When our 630 A breaker interrupts a fault, hot ionised gas leaves the top of its three arc chutes under the cradle's hood. I need a wall that keeps this gas from the control contacts in front and turns it to the vents in the cradle's sides.

Measure down from the hood's flat lining, back from the hood's front edge, and sideways from the middle. With the breaker connected, the gas slots begin 61.6 back and the side vents 57 back. The control contacts' carrier reaches 37 back, 44 down. The front cover's sides reach 44 back, and their top is 44 down. The hood's side flanges stand 307 apart and end 21 down; below them the cradle's sides stand 313 apart.

The breaker slides forward and back underneath, with 0.75 mm of side play. Its case top lies 57 down. Three chute lids, 76 wide, at 0 and ±85, rise to 49 down; two steel cheeks, from 135 to 138 out on each side, to 51 down. Faults reach 85 kA. We build 3,000 a year.

The wall has to close the space above a body that moves under it, so its foot follows that body's outline. Notches 79 wide pass the lids and 6 wide the cheeks, 1.5 mm clear on each side, twice the side play. Over the lids 1.2 mm stays open. Between them, teeth reach down to 1.2 mm above the case.

The ends follow the cradle. A wall that kept to the 306 mm that fit between the hood's flanges would leave a slit almost 4 mm wide and 35 tall open to each cradle side below them, just ahead of the vents. So from 22 down, 1 mm below the flanges, the wall steps out to 311.6 mm, and only 0.7 to 1 mm stays open at each end. It still goes up into the hood from below. Below the foot, the 18.5 mm beside each cheek stays open too; there the gas must first turn down.

The gas conducts and is hot, so the wall is BMC, a thermoset that insulates and doesn't melt. It is compression-moulded and parted at the face that lies on the lining. The wall is 5 mm thick there and 4 at the foot, from 0.5° of draft on each face. At each end the parting drops to the step, 22 down, so the mould needs no slides.

It stands 48.5 to 53.5 back, behind the contacts' carrier and the front cover, which it clears by 4.5 mm, and ahead of the side vents. Gas pushes it forward, so a 4 mm flange reaches 22.5 mm forward along the lining and stops it tipping. Four bosses, 12 in diameter, take tapping screws through the hood. They too are on the front, out of the gas.

CAD program (FreeCAD, mm):

```python
"""Arc barrier. At CONNECTED it stands between the chutes' vents and the control contacts, and turns the gas to the side vents. Its foot follows the lids and cheeks that pass under it. Below the hood's flanges it widens to the cradle's sides.
The hood's lining is at z = 437 and its front edge at y = 112; y runs to the back and z up."""

import math
import FreeCAD as App
import Part
from FreeCAD import Vector

SIDES = (-1, 1)


def span(middle, size):
    return (middle - size / 2, middle + size / 2)


def wide(size):
    return span(0, size)


def both(x):
    return (-x, x)


def grown(ends, by):
    return (ends[0] - by, ends[1] + by)


def sided(side, ends):
    return tuple(sorted(side * e for e in ends))


def grid(us, vs):
    return [(u, v) for u in us for v in vs]


DRAFT = 0.5
POLE_PITCH = 85
POLES = (-POLE_PITCH, 0, POLE_PITCH)
SHEET = 3
CRADLE_IN = 156.5
HOOD_TOP = 442
HOOD_RIM = 416  # lower edge of its side flanges
LINER_T = 2
BARRIER_Y, BARRIER_FLANGE, BARRIER_GAP, BARRIER_SCREWS = (161, 165), 138, 1.2, grid(wide(80) + wide(240), (156,))
CASE_X = 135
CASE_Z = (24, 380)
CASE_WALL = 4
CHUTE_LID_T = 8
CHUTE_LID_W = 76
CHEEK_OUT = CASE_X + SHEET


def narrowing(ends, draft):
    return abs(ends[1] - ends[0]) * math.tan(math.radians(draft))


def oblong(u, v, z):
    corners = [(u[0], v[0]), (u[1], v[0]), (u[1], v[1]), (u[0], v[1])]
    return Part.makePolygon([Vector(a, b, z) for a, b in corners + corners[:1]])


def prism(u, v, ends, draft):
    """A block along z; draft narrows it toward the second end."""
    by = -narrowing(ends, draft)
    return Part.makeLoft([oblong(u, v, ends[0]), oblong(grown(u, by), grown(v, by), ends[1])], True, True)


def pins(places, d, ends, draft):
    """Round pins down along z; draft narrows them toward the second end."""
    r = d / 2
    return [
        Part.makeCone(r, r - narrowing(ends, draft), ends[0] - ends[1], Vector(u, v, ends[0]), Vector(0, 0, -1))
        for u, v in places
    ]


def notch(u, v, ends, draft):
    """A slot through y; draft narrows it in x toward the second end."""
    top_u = grown(u, -narrowing(ends, draft))
    corners = [(u[0], ends[0]), (u[1], ends[0]), (top_u[1], ends[1]), (top_u[0], ends[1])]
    profile = Part.makePolygon([Vector(a, v[0], z) for a, z in corners + corners[:1]])
    return Part.Face(profile).extrude(Vector(0, v[1] - v[0], 0))


top, foot, x = HOOD_TOP - SHEET - LINER_T, CASE_Z[1] + BARRIER_GAP, both(CRADLE_IN - SHEET - 0.5)
passing = [span(at, CHUTE_LID_W) for at in POLES] + [sided(side, (CASE_X, CHEEK_OUT)) for side in SIDES]

plate = prism(both(CRADLE_IN - 0.5), grown(BARRIER_Y, 0.5), (top, foot), DRAFT)
# Room for the hood's flanges; it opens upward, as the mould's upper half forms it
shoulders = [notch(grown(sided(side, (x[1], CRADLE_IN)), 0.2), grown(BARRIER_Y, 2), (top, HOOD_RIM - 1), DRAFT) for side in SIDES]
flange = prism(grown(x, -6), (BARRIER_FLANGE, sum(BARRIER_Y) / 2), (top, top - CASE_WALL), DRAFT)
bosses = pins(BARRIER_SCREWS, 12, (top, top - 16), 1)
notches = [notch(grown(ends, BARRIER_GAP + 0.3), grown(BARRIER_Y, 2), (foot, foot + CHUTE_LID_T), 1) for ends in passing]
holes = pins(BARRIER_SCREWS, 3.6, (top, top - 12.5), DRAFT)

barrier = plate.multiFuse([flange] + bosses).removeSplitter()
result = barrier.cut(shoulders + notches + holes)
Part.show(result)
```
